Between the end of a rocking trunnion and the floor of its bearing cup there is 0.52 mm, and something must take the end thrust there while leaving 0.02 mm of play; the joint's balance depends on that gap, so thickness may vary by only ±0.01 mm. The cup's bore is 18.1 mm, with a 0.6 mm radius in the corner where it meets the floor, and the trunnion is 14.05 mm in diameter, with a 0.5 mm chamfer and a 7 mm grease pocket in its end. Grease must get from the pocket to a ring of 2 mm needles round the trunnion, whose ends also run against this piece, and 48,000 are needed a year.

A flat ring of spring steel does this: hard enough to rub on, and quick to blank at 48,000 a year. Rolled strip varies too much for ±0.01 mm, so blanks of 0.6 mm are ground on both faces to 0.5 mm.

The outside is 16.8 mm, loose in the 18.1 mm bore: the corner's radius leaves 16.9 mm of flat floor, and a wider washer would ride up on it. The hole matches the 7 mm pocket. Two crossing slots, 1.5 mm wide and 14.4 mm long, carry grease outward. They end just beyond the trunnion's edge, so it cannot cover them.

Outside the slots a rim 1.2 mm wide stays whole. The needles' centres circle at 8.05 mm radius, and the rim spans 7.2 to 8.4 mm, so with the washer centred the middle of each needle's end runs on whole metal.

CAD program (FreeCAD, mm):

```python
"""Thrust washer. Its slots lead grease past the trunnion's end; the needles run on the unbroken rim."""

import FreeCAD as App
import Part
from FreeCAD import Vector

TRUNNION_D = 14.1
RING_PLAY = 0.3
WASHER_D = 16.8
WASHER_T = 0.5
WASHER_SLOT_W = 1.5
POCKET_D = 7

slot_l = TRUNNION_D + RING_PLAY
slot = Part.makeBox(slot_l, WASHER_SLOT_W, WASHER_T, Vector(-slot_l / 2, -WASHER_SLOT_W / 2, 0))
upright_edges = [e for e in slot.Edges if e.BoundBox.ZLength > WASHER_T / 2]
slot = slot.makeFillet(WASHER_T, upright_edges)

washer = Part.makeCylinder(WASHER_D / 2, WASHER_T).cut(Part.makeCylinder(POCKET_D / 2, WASHER_T))
# Turn the bore's seam into the first slot, so that it splits no face
washer = washer.rotated(Vector(0, 0, 0), Vector(0, 0, 1), 45)
for angle in (45, 135):
    washer = washer.cut(slot.rotated(Vector(0, 0, 0), Vector(0, 0, 1), angle))

result = washer
Part.show(result)
```
